- The turning face of a robot joint: it takes torque from the gear's hub to the next link.
- Datum: outer face of the fixed bearing cap, z = 0, 78 dia with a 48 bore; +z toward the motor.
- Hub: seats at z = 1.5, with an 11.98 pilot down to z = -2; six M5 screws on a 19 circle from 0°, tips at z = -6.5; two 3 mm dowels on a 22 circle at 90° and 270°, ends at z = -3.
- Bearing inner ring: 30 bore, 42 outside, face at z = 1.5, to be clamped.
- Link: 72 bore, 78 outside, end face at z = -2; six radial M3 screws at z = -7 from 15°; a slot for a 3 mm pin at 45°, z = -4.5.
- Wires pass the axis in a bush for a 12 mm hole; their bracket needs two M2.5 at x = ±15.5, y = 4.8, outer side.
- 54 N m peak, 18 N m tilting.
- 4,500 a year.

Everything here is concentric, so it is turned from 6061 bar and then drilled.

A 71.96 mm spigot centres the link, and a 78 mm collar, 1.5 mm thick, stops it. The collar's back runs 0.5 mm clear of the fixed cap. Inside the cap's bore a 36 mm boss rises to z = 1.5 and bears on the inner ring, clear of the outer one, so hub and flange clamp the ring between them.

The web is 7.5 mm thick at the boss, which gives the M5 screws one and a half diameters of thread. Around the rim I leave 8.5 mm of wall for the radial M3 threads; each carries 54 / 0.036 / 6 = 250 N at peak. The recess between is 55 mm wide, cuts weight and makes room for the wire bracket.

The dowel holes are 3.05 mm, a slip fit, because the dowels are held in the hub. The 3 mm pin that sets the link's angle is pressed into the spigot.

The part in CadQuery (millimetres):

```python
"""Large output flange."""

import math
import cadquery as cq

BAND_T = 1
EDGE, SLIP, GAP = 0.3, 0.04, 0.5  # lead-in chamfer, play of spigots, running gap between links
PITCH = {2.5: 0.45, 3: 0.5}
PIN_D = 3
PIN_ROOM = 1
PIN_SLIP = 0.05
KEY_PIN = 6
KEY_PROUD = 2
KEY_IN = 2.5
CAP_LIP = 1.5
FLANGE_L = 12
COLLAR_Z = -2
WEB_Z = -6
RIM_W = 8.5
TURNING_SCREW_Z = -7
PILOT_D = 12
ARCH_SPAN = 31
ARCH_FOOT = 9.5
ARCH_BACK = 4.7

# One size of joint, with its stations along the axis
skin, spigot, hub_d = 80, 72, 36
roller_w = 10
boss_d, boss_t, boss_pcd, boss_m, boss_pin = 27, 3.5, 19, 5, 20
neck = skin - 2 * BAND_T
roller_z = CAP_LIP + roller_w
cup_z = roller_z + 2
clamp_z = cup_z + boss_t


def radial(angle, z):
    """Plane on the spigot, facing outwards."""
    c, s = math.cos(math.radians(angle)), math.sin(math.radians(angle))
    return cq.Plane(origin=(spigot / 2 * c, spigot / 2 * s, z), xDir=(0, 0, 1), normal=(c, s, 0))


def tapped(plane, m, length):
    """Blind thread with its tapping drill running on by two pitches."""
    face = cq.Workplane(plane)
    thread = face.circle(m / 2).extrude(-length)
    return thread.union(face.circle((m - PITCH[m]) / 2).extrude(-(length + 2 * PITCH[m])))


# Half section, up the outside and down the bore, with every proud edge chamfered
spigot_r = (spigot - SLIP) / 2
neck_r = neck / 2
hub_r = hub_d / 2
pilot_r = PILOT_D / 2
rim_r = spigot / 2 - RIM_W
flange = (
    cq.Workplane("XZ")
    .polyline([
        (rim_r + EDGE, -FLANGE_L),
        (spigot_r - EDGE, -FLANGE_L),
        (spigot_r, -FLANGE_L + EDGE),
        (spigot_r, COLLAR_Z),
        (neck_r - EDGE, COLLAR_Z),
        (neck_r, COLLAR_Z + EDGE),
        (neck_r, -GAP - EDGE),
        (neck_r - EDGE, -GAP),
        (hub_r, -GAP),
        (hub_r, CAP_LIP - EDGE),
        (hub_r - EDGE, CAP_LIP),
        (pilot_r + EDGE, CAP_LIP),
        (pilot_r, CAP_LIP - EDGE),
        (pilot_r, WEB_Z + EDGE),
        (pilot_r + EDGE, WEB_Z),
        (rim_r, WEB_Z),
        (rim_r, -FLANGE_L + EDGE),
    ])
    .close()
    .revolve(360, (0, 0, 0), (0, 1, 0))
)

# Boss screws and output pins, from the hub's face
hub_face = cq.Workplane("XY", origin=(0, 0, CAP_LIP))
pin_r = (boss_d - 5) / 2
flange = flange.copyWorkplane(hub_face).polarArray(boss_pcd / 2, 0, 360, 6).hole(boss_m)
flange = (
    flange.copyWorkplane(hub_face)
    .pushPoints([(0, pin_r), (0, -pin_r)])
    .hole(PIN_D + PIN_SLIP, boss_pin - clamp_z + CAP_LIP + PIN_ROOM)
)

# Screws of the clip arch, from the back of the web
for side in (-1, 1):
    foot = cq.Plane(
        origin=(side * ARCH_SPAN / 2, ARCH_FOOT - ARCH_BACK, WEB_Z),
        xDir=(1, 0, 0),
        normal=(0, 0, -1),
    )
    flange = flange.cut(tapped(foot, 2.5, -GAP - WEB_Z))

# Radial screws
for k in range(6):
    flange = flange.cut(tapped(radial(15 + 60 * k, TURNING_SCREW_Z), 3, 6))

# Key hole on the spigot, midway between two radial screws
key_hole = (
    cq.Workplane(radial(45, COLLAR_Z - KEY_IN))
    .circle(PIN_D / 2)
    .extrude(-(KEY_PIN - KEY_PROUD + PIN_ROOM))
)

result = flange.cut(key_hole)
```
